A balance spring lies inside a robot's arm. Its outer hook needs a movable anchor, which two long screws draw toward the arm's tip to set the tension.

Datum: the spring's centreline.
- The hook is 2.8 mm wire and must stay centred by itself, also while slack.
- The two M4 screws run along the arm, 12 mm either side of the spring, and turn in plain holes in the arm's tip. The spring leans 2 to 7° from them as the arm moves.
- The pull is up to 300 N, shared by the screws.
- At the tip the anchor moves between two tongues 42 mm apart.
- The screws must be able to run right through the anchor, for adjustment.
- It sits in oily air and is set rarely. 1,800 are needed each year.

A cross bar is the simplest anchor: the hook goes round its middle and the screws thread through near its ends. It is turned from 8 mm bright bar in free-cutting steel 11SMnPb30, parted off, tapped across and blackened.

A waist with a 2.5 mm radius narrows the middle to 6 mm, and the 2.8 mm wire settles there. The waist is also the most stressed section. With 300 N between screws 24 mm apart, the moment is 300 × 24 / 4 = 1,800 N·mm and the stress 1,800 / 21.2 = 85 MPa, low for this steel.

The 8 mm diameter gives each M4 thread 6.9 mm of full engagement for 150 N, as the bar is round. A length of 33 mm leaves 2.5 mm of metal outside each thread and 4.5 mm of clearance to each tongue.

The part in build123d (millimetres):

```python
"""Spring anchor. The spring's outer hook lies in its waist. At the ends of its screws it leaves the spring slack, so that the spring's other end can be hooked on; they then draw it toward the arm's tip"""

import math
from collections import namedtuple
from build123d import *

ANCHOR = (8, 33)
ANCHOR_NECK = 6
ANCHOR_PITCH = 24
PITCH = {2: 0.4, 2.5: 0.45, 3: 0.5, 4: 0.7, 5: 0.8, 6: 1, 8: 0.75}  # ISO 261; coarse, but M8 is fine
LEAD_IN = 0.4
Bore = namedtuple("Bore", "kind d at way depth through lead", defaults=(False, 0))  # kind: drill, tap, ream or seat; lead: a countersink


def aimed(origin, z):
    return Location(Plane(origin, z_dir=z))


def drilled_depth(bore):
    """How deep the full diameter of the drill goes."""
    return bore.depth + (0 if bore.through else {"tap": 2.5 * PITCH.get(bore.d, 1), "ream": 1}.get(bore.kind, 0))


def cut_bores(bores):
    """Takes holes out of the part in hand. Seats are flat-bottomed and have a lead-in; other blind holes end in the drill's point."""
    tools = []
    for bore in bores:
        r, deep = bore.d / 2, drilled_depth(bore)
        core = r - {"tap": PITCH.get(bore.d, 1) / 2, "ream": 0.04}.get(bore.kind, 0)
        lead = LEAD_IN if bore.kind == "seat" else bore.lead
        mouth = [(r + lead, -0.01), (r + lead, 0), (r, lead)] if lead else [(r, -0.01)]
        end = [(0, deep)] if bore.through or bore.kind == "seat" else [(core, bore.depth), (core, deep), (0, deep + 0.6 * core)]
        outline = list(dict.fromkeys([(0, -0.01), *mouth, (r, bore.depth), *end]))
        tools.append(aimed(bore.at, bore.way) * Solid.revolve(Face(Wire.make_polygon([(x, 0, z) for x, z in outline])), 360, Axis.Z))
    add(tools, mode=Mode.SUBTRACT)


def turned(outline):
    """Revolves corners (radius, z) about Z; a third number bulges the edge that ends there with that radius."""
    with BuildSketch(Plane.XZ) as sketch:
        with BuildLine():
            for a, b in zip(outline, [*outline[1:], outline[0]]):
                if len(b) > 2:
                    RadiusArc(a[:2], b[:2], b[2])
                else:
                    Line(a[:2], b[:2])
        make_face()
    return revolve(sketch.sketch, Axis.Z)


ANCHOR_R, ANCHOR_END, ANCHOR_COVE = ANCHOR[0] / 2, ANCHOR[1] / 2, 2.5
ANCHOR_WAIST = math.sqrt(ANCHOR_COVE**2 - (ANCHOR_COVE - ANCHOR_R + ANCHOR_NECK / 2) ** 2)
SPRING_ANCHOR = [(0, -ANCHOR_END), (ANCHOR_R - LEAD_IN, -ANCHOR_END), (ANCHOR_R, LEAD_IN - ANCHOR_END), (ANCHOR_R, -ANCHOR_WAIST), (ANCHOR_R, ANCHOR_WAIST, ANCHOR_COVE), (ANCHOR_R, ANCHOR_END), (0, ANCHOR_END)]
ANCHOR_TAPS = [Bore("tap", 4, (ANCHOR_R, 0, s * ANCHOR_PITCH / 2), (-1, 0, 0), ANCHOR[0], True) for s in (1, -1)]

with BuildPart() as part:
    turned(SPRING_ANCHOR)
    cut_bores(ANCHOR_TAPS)

result = part.part
```
